An 11 kg roller brush unit needs a backbone between two end plates that stand 1,320 mm apart, held only near its middle by a carrier on the robot. Lengths count from the middle and heights from mid-height: each end plate brings two M5 screws at heights ±10; a corner bracket is bolted through at ±600, height 0, with M5; the carrier lies on top with M5 screws at ±100 and is bolted through at ±111, height -10. A hood on the front, sensors below at ±330 and a hose clip behind also need M5 fixings, whose places may still shift. It works outdoors in spray, the bristles pass 21 in front of it, and 400 are needed a year.

Many light fittings and a few loaded joints point to slotted profile. I take 20 x 40 in 6063-T6, sawn to 1,320 and stood on edge. Hood, sensors and clip hang on nuts in the slots, so none of them needs a hole and all can shift.

The ends overhang the carrier's bolts by 549. With half the unit's weight, 54 N, at the tip and a second moment of about 5 cm⁴, the sag is 54 x 549³ / (3 x 70,000 x 50,000), or 0.9 mm. That is small beside a brush's engagement.

The profile's two cores lie 20 apart and take the end plates' screws, tapped M5 and 14 deep. Only the joints that carry the unit or brace its plates are drilled through: 5.5 holes at ±600 on the middle line, and at ±111 through the lower slots.

The model, in build123d:

```python
"""Brush rail. Its middle is the origin; its length lies along z, with y up and x toward the brush."""

import math
from build123d import *

TAP_DRILL = {3: 2.5, 4: 3.3, 5: 4.2, 6: 5, 10: 8.5, 18: 16.5, 9.73: 8.8, 13.16: 11.8}
CLEAR = {3: 3.4, 4: 4.5, 5: 5.5, 6: 6.6, 8: 8.5}
EAR_BOLT_Y = 111
RAIL_W = 20
RAIL_H = 40
RAIL_SLOT = [(3.1, 0), (3.1, 1.6), (5.5, 1.6), (5.5, 3.4), (2.8, 6.1)]
RAIL_CORES = (-RAIL_W / 2, RAIL_W / 2)
SPAN = 660
CORNER_BOLT_Y = 600
UP = (0, 0, 1)
FORE = (1, 0, 0)
LEFT = (0, 1, 0)
UNDER = (Align.CENTER, Align.CENTER, Align.MAX)


def at(origin, z=UP, x=None):
    """A place whose z axis points along z."""
    return Location(Plane(origin, x_dir=x or (LEFT if abs(Vector(z).X) > 0.5 else FORE), z_dir=z))


def holes(places, d, depth):
    """Cuts plain holes, down from each place."""
    with Locations(*places):
        Cylinder(d / 2, depth, align=UNDER, mode=Mode.SUBTRACT)


def rail_section():
    half = RAIL_W / 2
    slot = [(half - deep, -w) for w, deep in RAIL_SLOT] + [(half - deep, w) for w, deep in RAIL_SLOT[::-1]]
    with BuildSketch() as section:
        RectangleRounded(RAIL_W, RAIL_H, 1.5)
        for y in RAIL_CORES:
            with Locations((0, y)):
                Circle(TAP_DRILL[5] / 2, mode=Mode.SUBTRACT)
                for turn in (0, 180, math.copysign(90, y)):
                    Polygon(*slot, align=None, rotation=turn, mode=Mode.SUBTRACT)
        Polygon(*[(a * x, b * y) for a, b in ((1, 1), (-1, 1), (-1, -1), (1, -1)) for x, y in [(8.2, 2.7), (5.9, 2.7), (2.6, 6)][:: a * b]], align=None, mode=Mode.SUBTRACT)
    return section.sketch


RAIL_THREAD = 14
RAIL_BOLTS = [at((RAIL_W / 2, y, s * z), FORE) for y, z in ((0, CORNER_BOLT_Y), (RAIL_CORES[0], EAR_BOLT_Y)) for s in (1, -1)]

with BuildPart() as rail:
    extrude(rail_section(), SPAN, both=True)
    holes([at((0, y, s * SPAN), (0, 0, s)) for y in RAIL_CORES for s in (1, -1)], 5, RAIL_THREAD)
    holes(RAIL_BOLTS, CLEAR[5], RAIL_W)

result = rail.part
```
